- The part turns a robot arm's structure through 90°, from the elbow joint to the forearm.
- Datum: the point where the two axes cross, Z toward the joint and X toward the forearm.
- Joint face at z = 61.9, skin 116 mm across: V-clamp lip 90 across and 2 thick, 15° flank, neck 84, shoulder 6 mm back. Two 4 mm dowels on radius 38.
- Forearm face at x = 67, skin 100 across: the same lip profile at 74 across, neck 68. Two 4 mm dowels on radius 30.
- Both dowel pairs stand at 0° and 157.5°, counted from X toward Y on the joint face and from Z toward -Y on the forearm face.
- Supply and data wires run through the inside.
- Worst moment 205 N m, when the elbow's brake slips.
- People touch it, so no edges or steps outside. Dust and splashes.
- 4,000 a year.

The skin has to shrink from 116 to 100 mm while it turns the corner, so I sweep one smooth bend of round sections between the two shoulders.

Inside, a 4.5 mm wall leaves a cavity up to 107 mm wide, behind mouths of 68 and 52 mm. No steel core could be drawn out of that. It is gravity-cast in A356 round a sand core, which rests in both mouths.

Only the V-flanges are turned and the dowel holes reamed. The metal thickens to 8 mm at each neck, which leaves 2 mm on either side of a dowel hole.

The forearm neck is the smallest ring, 68 mm outside and 52 inside. At 205 N m it sees about 10 MPa. The weakest place is the 5 mm web behind it, which carries the load from the neck's radius of 34 mm out to the wall at 45.5. The moment puts up to 205,000 / (π × 34²) = 56 N/mm on the web. Across 11.5 mm, held at both edges, that bends it with 56 × 11.5 / 2 = 322 N mm per mm, or 6 × 322 / 5² = 77 MPa. A356 yields at about 165 MPa after T6 heat treatment, but near 85 as cast, so the walls can stay as drawn only if the castings are treated to T6. Tumbling and powder coating finish the outside.

The part in build123d (millimetres):

```python
"""Elbow piece."""

from math import cos, radians, sin, tan
from types import SimpleNamespace
from build123d import *

UPPER_ARM_OFFSET = 137.8
FOREARM_OFFSET = 7
LARGE = SimpleNamespace(
    name="Large", r=58, seam=62.9, band=12, face=68.9,
    rim=(18, 62), flank=20, crotch=3, lid_top=70, lid_round=14,
    post_r=49, posts=(45, 135, 225, 315), lid_post=12, lid_screw=8,
    # size 25 gear
    gear_r=55, ring_r=43, spline_r=31, roller=3.5, cam=(-55, -46), screw=4,
    output_z=-58, gear_z=(-52, -32), plate_z=(-29, -24), deck=7,
    gear_bolt_r=51, gear_bolts=range(0, 360, 30), gear_screw=35, gear_dowel=15,
    flange_bolt_r=36.5, flange_bolts=[11.25 + 22.5 * k for k in range(16)], flange_screw=14, pilot_r=32.5,
    # shaft and sealed 6805 bearings
    bearing=(25, 28.8, 37, 7), front_z=-63, rear_z=-33,
    bore_ring=(39, 1.5, 3.2), shaft_ring=(23.9, 1.2, 2.2),  # groove to DIN 472 and DIN 471, the ring's thickness and its wall
    shaft_bore=18, cam_seat=28, collar=31, rotor_seat=24, brake_seat=22, hub_seat=21, sleeve=(16, 13),
    # motor, board, brake and encoders
    stator_r=38, air_gap_r=23, stack=(-18, 4), end_turn=4.5, lead_r=31, bulkhead=(10, 13),
    board_z=16, board_r=53.5, lead_angle=255, window=(20, 28),
    solenoid_r=25, solenoid_angle=180, washer_r=16, encoder_r=20, reader_angle=90,
    wave_strip=0.7, wave_force=500,  # the brake is set to slip at 200 N m on the joint; gravity asks 104
    # N m: motor without end, gear friction at speed, the gear's limit for mean torque, the controller's peak
    motor_torque=1.3, friction=20, gear_torque=140, peak=150, motor_amps=11,
    plate_r=30, grommet_x=44, grommet=(12, 2.7),  # its hole in the plate, and its free bore for bundles of 3.1 and 3.5
    plug_r=44, plugs=dict(J1=19, J2=33, J3=-19, J4=-33, J5=288, J6=165, J7=80, J8=238, J9=62),
    # free lengths: power and bus behind the shaft's and the port's grommet; the fused outlet; motor, brake and both encoders
    tails=((70, 85), (44, 65)), outlet_tail=72, leads=(62, 31, 37, 110),
)
NECK_LENGTH, LIP_IN, NECK_IN, LIP, V_ANGLE = 6, 13, 16, 2, 15
LIP_ROOT = LIP + (NECK_IN - LIP_IN) * tan(radians(V_ANGLE))
DOWEL_IN = 20
DOWEL_D = 4
DOWEL_DEPTH = 5
THROAT_IN = 25
DOWEL_TIGHT = DOWEL_D - 0.02
DOWEL_ANGLES = (0, 157.5)  # uneven, so that a connection closes one way only
ELBOW_R, ELBOW_FACE, ELBOW_WALL = 50, 67, 4.5
ELBOW_TOP = UPPER_ARM_OFFSET - FOREARM_OFFSET - LARGE.face


def polar(r, angle):
    return r * cos(radians(angle)), r * sin(radians(angle))


def circle_of(r, angles):
    return [polar(r, a) for a in angles]


def broken(corners):
    """An outline in which each corner (r, z, c) is chamfered by c."""
    points = []
    for k, (r, z, *c) in enumerate(corners):
        here = Vector(r, z)
        near = [Vector(corners[k - 1][:2]), Vector(corners[(k + 1) % len(corners)][:2])]
        points += [tuple(here + (n - here).normalized() * c[0])[:2] for n in near] if c else [(r, z)]
    return points


def half_section(corners, plane=Plane.XZ, blends=()):
    """The sketch of a turned piece from its (radius, height) corners; a blend is a corner with its radius."""
    with BuildSketch(plane) as sketch:
        with BuildLine():
            Polyline(*broken(corners), close=True)
        make_face()
        for corner, radius in blends:
            fillet(sketch.vertices().sort_by_distance(corner)[0], radius)
    return sketch.sketch


def holes(points, d, start, end, plane=Plane.XY):
    """Holes along the plane's normal, from one height to another."""
    with Locations(*[plane.location * Pos(x, y, (start + end) / 2) for x, y in points]):
        Cylinder(d / 2, abs(end - start), mode=Mode.SUBTRACT)


def reamed(points, d, start, end, plane=Plane.XY):
    """Blind pin holes, with the drilled hole a little deeper."""
    holes(points, d, start, end, plane)
    holes(points, d - 0.2, start, end + (0.5 if end > start else -0.5), plane)


def radial(angle, z):
    """A plane whose normal points out from the Z axis."""
    return Plane(origin=(0, 0, z), x_dir=(0, 0, 1), z_dir=(*polar(1, angle), 0))


PORT = radial(0, 0)
PORT_SECTION = Plane(origin=(0, 0, 0), x_dir=(0, 0, 1), z_dir=(0, 1, 0))


def v_flange(r, z=0, way=1):
    """Lip and neck under a skin of radius r, from the mating face at z to the shoulder."""
    return [(r - LIP_IN, z, 0.3), (r - LIP_IN, z + way * LIP), (r - NECK_IN, z + way * LIP_ROOT), (r - NECK_IN, z + way * NECK_LENGTH)]


def dowel_places(r):
    return circle_of(r - DOWEL_IN, DOWEL_ANGLES)


def bend(wall):
    """The elbow's quarter turn between its two shoulders, or the room `wall` inside it."""
    x, z = ELBOW_FACE - NECK_LENGTH, ELBOW_TOP - NECK_LENGTH
    r0, r1, sections = LARGE.r - wall, ELBOW_R - wall, []
    for angle in range(0, 91, 10):
        c, s = polar(1, angle)
        inner, outer = Vector(x - (x - r0) * c, 0, z - (z - r1) * s), Vector(x - (x + r0) * c, 0, z - (z + r1) * s)
        across = (inner - outer).normalized()
        sections.append(Wire.make_circle((inner - outer).length / 2, Plane((inner + outer) / 2, x_dir=across, z_dir=across.cross(Vector(0, 1, 0)))))
    return Solid.make_loft(sections)


def elbow_core(prints=1):
    with BuildPart() as core:
        add(bend(ELBOW_WALL))
        split(bisect_by=Plane.XY.offset(ELBOW_TOP - NECK_LENGTH - 5), keep=Keep.BOTTOM)
        split(bisect_by=PORT.offset(ELBOW_FACE - NECK_LENGTH - 5), keep=Keep.BOTTOM)
        for plane, face, r in ((Plane.XY, ELBOW_TOP, LARGE.r), (PORT, ELBOW_FACE, ELBOW_R)):
            with BuildSketch(plane.offset(face + prints)):
                Circle(r - THROAT_IN + 1)
            extrude(amount=-prints - 15)
    return core.part


with BuildPart() as elbow:
    add(bend(0))
    for face, r, plane, axis in ((ELBOW_TOP, LARGE.r, Plane.XZ, Axis.Z), (ELBOW_FACE, ELBOW_R, PORT_SECTION, Axis.X)):
        revolve(half_section([(0, face), *v_flange(r, face, -1), (0, face - NECK_LENGTH)], plane), axis)
    add(elbow_core(), mode=Mode.SUBTRACT)
    reamed(dowel_places(LARGE.r), DOWEL_TIGHT, ELBOW_TOP, ELBOW_TOP - DOWEL_DEPTH)
    reamed(dowel_places(ELBOW_R), DOWEL_TIGHT, ELBOW_FACE, ELBOW_FACE - DOWEL_DEPTH, PORT)

result = elbow.part
```
